A toddler's bead maze needs 100,000 of these a year: the harder of its two tracks, carrying six loose beads with 7 mm bores, up to 17.5 mm across and 15 mm long. From the centre of the beech base's underside (x right, y back, z up), the ends stand upright in 2.9 mm blind holes at (25, -27) and (-25, 27), floors at z = 3, base top at z = 15. The other track is a two-turn coil of 30 mm radius about a level axis at z = 90, roughly front to back and 17 mm long each way from the centre. Its front run goes from (-25, -27, 57) to (7, -16, 60), and its rear run mirrors this by a half turn. Beads must clear it and stay within a 120 mm square. The track must spring back from 10 N sideways at its middle, and stay anchored under a 90 N pull.

The track climbs in an S at the front, crosses through the coil on a level bridge at z = 87, and repeats the S by a half turn at the rear.

Each lower run swings outward by 28 degrees. Straight across, it would come within about 7 mm of the other track's run between centres, and a bead needs over 12 mm. The hairpins then reach 47.5 mm from the centre line, and a bead on them 58 mm, inside the 60 mm available.

Hairpins and bridge corners have a 12 mm radius, in which the 15 mm bead needs a 6.0 mm bore; at 10 mm it would need 7.3 mm. The 17 mm return leaves 6.6 mm straight between bends for the bender to grip.

Drawn low-carbon wire, 2.7 mm thick and powder coated, sees about 10 × 72 / 2 / 1.93 = 187 MPa from the push, well under its 450 MPa. Ribs of 3.0 mm on the last 7 mm of each end bite into the hole and key epoxy.

The part in FreeCAD (millimetres):

```python
"""Zigzag wire."""

from math import cos, radians, sin, tan

import FreeCAD as App
import Part
from FreeCAD import Vector

BASE_H = 15
FOOT_X, FOOT_Y = 25, 27  # the four feet; the legs stand upright, and far enough apart for beads on the two wires to pass
HOLE_DEPTH = 12
WIRE_D = 2.7  # drawn low-carbon wire, which bends before an anchor gives; the coat adds to it
KNEE_R, BEND_R = 18, 12  # the bends at the top of the legs, which a stack of beads rounds together, and the others
TIP_Z = BASE_H - HOLE_DEPTH  # the tips stand on the floor of the holes
RIB_D, RIB_L, TIP_CHAMFER = 3, 7, 0.5  # ribs rolled as an M3 thread: they bite into the wood, key the epoxy and let the air out
SWEEP_Z = TIP_Z + RIB_L / 2  # the sweep starts and ends inside the ribs
KNEE_Z, RUN_RISE, RUN_YAW = 62, 2, 28  # the lower run leaves the leg at this height, rising and swung outward
RUN_L, RETURN_L = 32, 17  # from the leg to the hairpin, and from there back to the bridge
UP = Vector(0, 0, 1)


def opposite(point):
    """The same place on the other half of a wire."""
    return Vector(-point.x, -point.y, point.z)


def bend(before, corner, after, radius):
    """Start and end of the arc that rounds a corner."""
    back, on = (before - corner).normalize(), (after - corner).normalize()
    setback = radius / tan(back.getAngle(on) / 2)
    return [corner + back * setback, corner + on * setback]


def tangent_arc(start, tangent, end):
    """Arc that leaves the start along a unit tangent."""
    chord = end - start
    length = chord.Length
    along = chord * (1 / length)
    middle = start + (tangent + along) * (length / (2 * (1 + tangent.dot(along))))
    return Part.Arc(start, middle, end).toShape()


def zigzag_path():
    """Centre line from the front right foot, round a hairpin, over the bridge and down to the rear left foot."""
    yaw, rise = radians(RUN_YAW), radians(RUN_RISE)
    out = Vector(-cos(yaw), -sin(yaw), 0)
    way = out * cos(rise) + UP * sin(rise)
    foot, knee = Vector(FOOT_X, -FOOT_Y, SWEEP_Z), Vector(FOOT_X, -FOOT_Y, KNEE_Z)
    low = knee + way * RUN_L
    high = low + (UP * (1 + cos(rise)) - out * sin(rise)) * BEND_R
    corner = high - out * RETURN_L

    half = [foot, *bend(foot, knee, low, KNEE_R), low, high, *bend(high, corner, opposite(corner), BEND_R)]
    points = half + [opposite(p) for p in reversed(half)]

    # straight runs and tangent arcs take turns
    edges = []
    for i, (start, end) in enumerate(zip(points, points[1:])):
        if i % 2 == 0:
            edges.append(Part.LineSegment(start, end).toShape())
        else:
            edges.append(tangent_arc(start, (start - points[i - 1]).normalize(), end))
    return Part.Wire(edges)


path = zigzag_path()

ribs = []
for x, y in [(FOOT_X, -FOOT_Y), (-FOOT_X, FOOT_Y)]:
    rib = Part.makeCylinder(RIB_D / 2, RIB_L, Vector(x, y, TIP_Z))
    tip_edge = min(rib.Edges, key=lambda e: e.CenterOfMass.z)
    ribs.append(rib.makeChamfer(TIP_CHAMFER, [tip_edge]))

profile = Part.Wire(Part.makeCircle(WIRE_D / 2, Vector(FOOT_X, -FOOT_Y, SWEEP_Z)))
wire = path.makePipeShell([profile], True, False).fuse(ribs)

result = wire
Part.show(result)
```
